Rear closure of a hollow reducer: it holds the grease in, the cable tube in the middle and the motor's input to one side. Depths are rearwards from the housing's joint face.

- Housing: 208 mm flange, spigot 174.95 x 11.2 with a 2 mm O-ring cord, eight M5 x 12 screws (4.5 grip) on a 195 circle every 45°.
- Host: M6 bolts on the same circle, at the remaining multiples of 11.25° (24 bolts), clamping housing and cover to the host. The motor mounting hides those at ±11.25 and ±22.5°; they must go in from the host's side.
- Gears inside: 147 mm across, ending at 38.7.
- Tube: 40.06 mm, pressed in on the axis.
- Input: axis at 60.75 mm, 0°; bearing 30 x 42 x 7, standing 2 mm out of the rear face, which lies at 51.2. A 30 mm pinion enters through here.
- Motor mount: six M4 x 16 (10.5 grip), 29.5 mm from the input axis, at 60, 105, 150, 210, 255 and 300°.

Oil mist outside; 200 a year, low weight.

Weight and quantity point to 6061 aluminium, turned and drilled, then anodised against the mist. A casting would still need every seat machined.

The 156 mm cavity clears the gears by 4.5 mm all round, but the motor's pinion by only 2.25; its floor stays 2.5 mm behind the gears. Floor and rim are both 10 mm thick. In the floor, the M4 threads for the mount are blind: the drill stops at 8.4 mm, so no grease follows the screws. In the rim, the four hidden holes are tapped M6 right through, which gives 10 mm of thread for bolts from the host's side. The other twenty are clearance holes, and the M5 heads are sunk 5.5 mm.

The input seat is 5 mm deep, so the bearing stands out 2 mm. The 39.5 mm opening ahead of it stops the outer ring and lets the pinion through. A recess at the mouth of the 175 mm pilot bore squeezes the O-ring. Two M5 grease ports lie in the rear face, well away from the input.

The part in build123d (millimetres):

```python
"""Large cover. The housing's joint face lies at z = -16.8, and depths run from there towards -z; the input lies on +x."""

import math
from collections import namedtuple
from functools import cache
from types import SimpleNamespace as Sizes
from build123d import *

EDGE = 0.3  # lead-in on turned edges, bored seats, reamed holes and the ends of teeth
GAP = 0.2  # running room between faces
SNUG = 0.02  # the main bearings' seats, m5 and N6; the larger seats in aluminium, N7; the key's seat, P9
GROOVE_WIDE = 2
REAM_ROOM = 0.8  # under a blind reamed hole
PITCH = {3: 0.5, 4: 0.7, 5: 0.8, 6: 1, 8: 1.25}  # ISO metric coarse
CLEAR = {3: 3.4, 4: 4.5, 5: 5.5, 6: 6.6, 8: 9}
SINK = {3: 6, 4: 8, 5: 9.5, 6: 11, 8: 14}
PORT = 5
PORT_DEEP = 6.5
Ring = namedtuple("Ring", "bore outer wide")  # bearings, seals and needle cages
BEARING = {"688": Ring(8, 16, 5), "698": Ring(8, 19, 6), "6800": Ring(10, 19, 5), "6901": Ring(12, 24, 6),
           "6803": Ring(17, 26, 5), "6903": Ring(17, 30, 7), "6804": Ring(20, 32, 7), "6004": Ring(20, 42, 12), "6806": Ring(30, 42, 7),
           "6708": Ring(40, 50, 6), "6709": Ring(45, 55, 6), "30202": Ring(15, 35, 11.75), "HK0808": Ring(8, 12, 8), "HK1210": Ring(12, 16, 10),
           "HK1214-RS": Ring(12, 18, 14)}
Needles = namedtuple("Needles", "d count wall seal")
NEEDLES = {"HK0808": Needles(1.5, 15, 0.5, 0), "HK1210": Needles(1.5, 21, 0.5, 0), "HK1214-RS": Needles(2, 17, 1, 2)}
Drive = namedtuple("Drive", "flats long tip tight")
THRUST = 0.5  # hardened washers, which hold crank, cages and discs endwise where the crank runs in needle cups
CRANK_FLOAT, CUP_SUNK = 0.1, 0.1  # between the washers; the cups lie under the plates' faces, clear of them


def core(**sizes):
    c = Sizes(**sizes)
    c.half = c.disc + GAP  # from the middle to the main bearings
    c.back = c.half + c.main.wide
    c.crank_r = c.module * (c.sun + c.planet) / 2
    c.journal, c.cups = BEARING[c.crank_bearing], c.crank_bearing in NEEDLES
    c.face = c.half + THRUST * c.cups  # the inner faces of the carrier's two plates
    c.seat_deep = c.journal.wide + CUP_SUNK * c.cups
    c.cheek = c.half - CRANK_FLOAT / 2 * c.cups  # the eccentrics' outer faces
    c.ring_bore = 2 * c.pin_r + 0.3
    c.abut = c.main.bore + (c.main.outer - c.main.bore) * 0.3  # shoulder for the main bearing's inner ring
    c.rear = -c.back - c.lip  # the hold plate's rear face
    return c


LARGE = core(name="Large", pins=40, pin_r=77, pin=6, throw=1.5, disc=12, eye=46, main=Ring(140, 166, 13), lip=5, crank_bearing="30202", cage=Ring(20, 26, 12),
             module=1.5, sun=36, planet=30, drive=Drive(12.5, 9, 10, SNUG), gear_z=-31, post_r=48, post=30, post_long=22,
             screw=(8, 25), screws_at=(-13, 13), dowel=(8, 24), dowel_at=0)
BEARING_IN_MOUNT = 2  # the input bearing stands this far out of the cover, and pilots the mount
SERVO_80 = Sizes(side=80, corner=6, pilot=70, circle=90, thread=6, shaft=19, shaft_long=40, bearing="6806", seal=Ring(32, 42, 7), neck=16,
                 clamp=Ring(22, 42, 15), clamp_screw=(6, 16), slit=3, short=4, collar=3.8, drive=LARGE.drive, gear_z=12.5, floor=10, web=10.5, o_ring=47,
                 screw=(4, 16), grip=10.5, screw_r=29.5, screws_at=(60, 105, 150, 210, 255, 300))  # 80 mm servo frame: pilot 70 x 3, circle 90, shaft 19 x 35 or 40
A = Sizes(core=LARGE, face=44.2, head=145, rim=39.2, body=181, outer=208, flange=(-0.8, -16.8), spigot=175, spigot_z=-28, seal=Ring(145, 170, 13), cord=2,
          bolt=6, bolt_r=97.5, bolts_at=tuple(11.25 * k for k in range(32) if k % 4), screw=(5, 12), screw_r=97.5, screws_at=tuple(range(0, 360, 45)), grip=4.5,
          red=-26.8, step=184, step_z=-33, tail=176, cavity=156, rear=-68, port_r=60, ports_at=(90, 270), under_mount=(11.25, 22.5, 337.5, 348.75),
          recess=85, recess_deep=7, tube_seal=Ring(38, 62, 7), eye=44, taps=(8, 57, 12), dowels=(8, 50.5, 8), small_taps=(4, 37, 7),
          tube_bore=33, tube_collar=44, sleeve_bore=39.5, sleeve_seat=48, sleeve_end=-48.5, wheel=63, pinion=18, wheel_hub=64, wheel_front=-41.5,
          wheel_shrink=0.08, tube_press=0.06, wave=Ring(40.2, 43, 1), wave_free=2.2)
A.offset = LARGE.module * (A.wheel + A.pinion) / 2
A.wheel_z = A.rear + SERVO_80.gear_z
UP, DOWN = (0, 0, 1), (0, 0, -1)
Holes = namedtuple("Holes", "kind d deep at way through sharp", defaults=(UP, False, False))


def polar(r, angles, z=0, x=0):
    return [(x + r * math.cos(math.radians(a)), r * math.sin(math.radians(a)), z) for a in angles]


def shoulder(ring):
    """The bore of a shoulder that touches a bearing's outer ring only."""
    return round(2 * (ring.outer - (ring.outer - ring.bore) * 0.23) + 0.49) / 2


def broken(profile):
    """A turned outline (diameter, z), listed counter-clockwise, with its outer corners chamfered; a third number is a chamfer of its own."""
    points, out = [complex(p[0] / 2, p[1]) for p in profile], []
    for k, p in enumerate(points):
        a, b = points[k - 1] - p, points[(k + 1) % len(points)] - p
        size = min(profile[k][2] if len(profile[k]) > 2 else EDGE, 0.45 * abs(a), 0.45 * abs(b))
        corner = size and p.real > 0 and (a.conjugate() * b).imag < -0.9 * abs(a) * abs(b)
        out += [p + size * a / abs(a), p + size * b / abs(b)] if corner else [p]
    return [(2 * p.real, p.imag) for p in out]


def section(profile):
    """The half section of a turned piece, to revolve about z."""
    with BuildSketch(Plane.XZ) as half:
        Polygon(*[(d / 2, z) for d, z in broken(profile)], align=None)
    return half.sketch


def tap_drill_deep(h):
    return h.deep + 2 * PITCH[h.d]


def groove_outline(h):
    with BuildSketch(Plane(origin=h.at[0], z_dir=h.way)) as ring:
        Circle(h.d / 2 + GROOVE_WIDE)
        Circle(h.d / 2, mode=Mode.SUBTRACT)
    return ring.sketch


def has_lead_in(h):
    return h.kind in ("seat", "ream") and not h.sharp


def cut_holes(*groups):
    """Cuts the holes into the part that is being built. Blind holes are drilled on, flat, past the tap or reamer."""
    for h in groups:
        if h.kind == "groove":
            extrude(groove_outline(h), h.deep, dir=-Vector(h.way), mode=Mode.SUBTRACT)
            continue
        with Locations(*[Plane(origin=at, z_dir=h.way) for at in h.at]):
            Cylinder(h.d / 2, h.deep, align=(Align.CENTER, Align.CENTER, Align.MAX), mode=Mode.SUBTRACT)
            if has_lead_in(h):
                Cone(h.d / 2 - EDGE, h.d / 2 + EDGE, 2 * EDGE, align=(Align.CENTER, Align.CENTER, Align.MAX), mode=Mode.SUBTRACT)
            if h.kind == "tap" and not h.through:
                Cylinder((h.d - PITCH[h.d]) / 2, tap_drill_deep(h), align=(Align.CENTER, Align.CENTER, Align.MAX), mode=Mode.SUBTRACT)
            if h.kind == "ream" and not h.through:
                Cylinder(h.d / 2 - 0.1, h.deep + REAM_ROOM, align=(Align.CENTER, Align.CENTER, Align.MAX), mode=Mode.SUBTRACT)


def sunk(screw, thick, sink, at, way):
    """Clearance holes with counterbores, for cap screws."""
    return [Holes("drill", CLEAR[screw], thick, at, way, True), Holes("flat", SINK[screw], sink, at, way)]


def tapped_for(screw, grip, at, way):
    d, long = screw
    return Holes("tap", d, math.ceil(2 * (long - grip + 1.5 * PITCH[d])) / 2, at, way)


def turned(profile, *holes):
    """A piece that is only turned and drilled."""
    with BuildPart() as piece:
        revolve(section(profile), Axis.Z)
        cut_holes(*holes)
    return piece.part


def o_ring_seat(u, z, way=-1):
    """The mouth of a pilot bore at z, with the recess that squeezes its O-ring by 21%."""
    wide, floor = u.spigot + round(1.54 * u.cord, 1), z + way * 1.4 * u.cord
    return [(wide, z), (wide, floor), (u.spigot, floor)]


def cover_front(u):
    """A cover from the rear of its red rim, over its face, down into its cavity."""
    front, pilot_floor = u.flange[1], u.spigot_z - 0.5
    return [(u.outer, u.red, 1), (u.outer, front, 0.5), *o_ring_seat(u, front), (u.spigot, pilot_floor), (u.cavity, pilot_floor)]


def cover_holes(u, bolts_at=None):
    thick = u.flange[1] - u.red
    return [Holes("drill", CLEAR[u.bolt], thick, polar(u.bolt_r, bolts_at or u.bolts_at, u.red), DOWN, True),
            *sunk(u.screw[0], thick, thick - u.grip, polar(u.screw_r, u.screws_at, u.red), DOWN)]


def mount_taps(m, rear, x=0, turned_by=0):  # blind, so that the grease stays in
    return tapped_for(m.screw, m.grip, polar(m.screw_r, [a + turned_by for a in m.screws_at], rear, x), DOWN)


def port(at, way, wall):
    """A grease port: the drill goes through the wall, and the thread ends short of it."""
    return [Holes("drill", PORT - PITCH[PORT], wall + 1, [at], way, True), Holes("tap", PORT, PORT_DEEP, [at], way)]


def rear_ports(u, wall):
    return [h for at in polar(u.port_r, u.ports_at, u.rear) for h in port(at, DOWN, wall)]


A_FLOOR = A.rear + SERVO_80.floor
TUBE_SEAT = BEARING["6708"].bore
A_COVER = [(TUBE_SEAT, A.rear), (A.tail, A.rear, 0.5), (A.tail, A.step_z), (A.step, A.step_z, 1), (A.step, A.red), *cover_front(A), (A.cavity, A_FLOOR), (TUBE_SEAT, A_FLOOR)]
A_PORTS = rear_ports(A, SERVO_80.floor)
A_COVER_HOLES = [*cover_holes(A, [a for a in A.bolts_at if a not in A.under_mount]), mount_taps(SERVO_80, A.rear, A.offset),
                 Holes("tap", A.bolt, A.flange[1] - A.red, polar(A.bolt_r, A.under_mount, A.red), DOWN, True),
                 Holes("flat", shoulder(BEARING["6806"]), SERVO_80.floor + 0.5, [(A.offset, 0, A.rear)], DOWN),
                 Holes("seat", BEARING["6806"].outer - SNUG, BEARING["6806"].wide - BEARING_IN_MOUNT, [(A.offset, 0, A.rear)], DOWN)]


@cache
def make_large_cover():
    return turned(A_COVER, *A_COVER_HOLES, *A_PORTS)


result = make_large_cover()
```
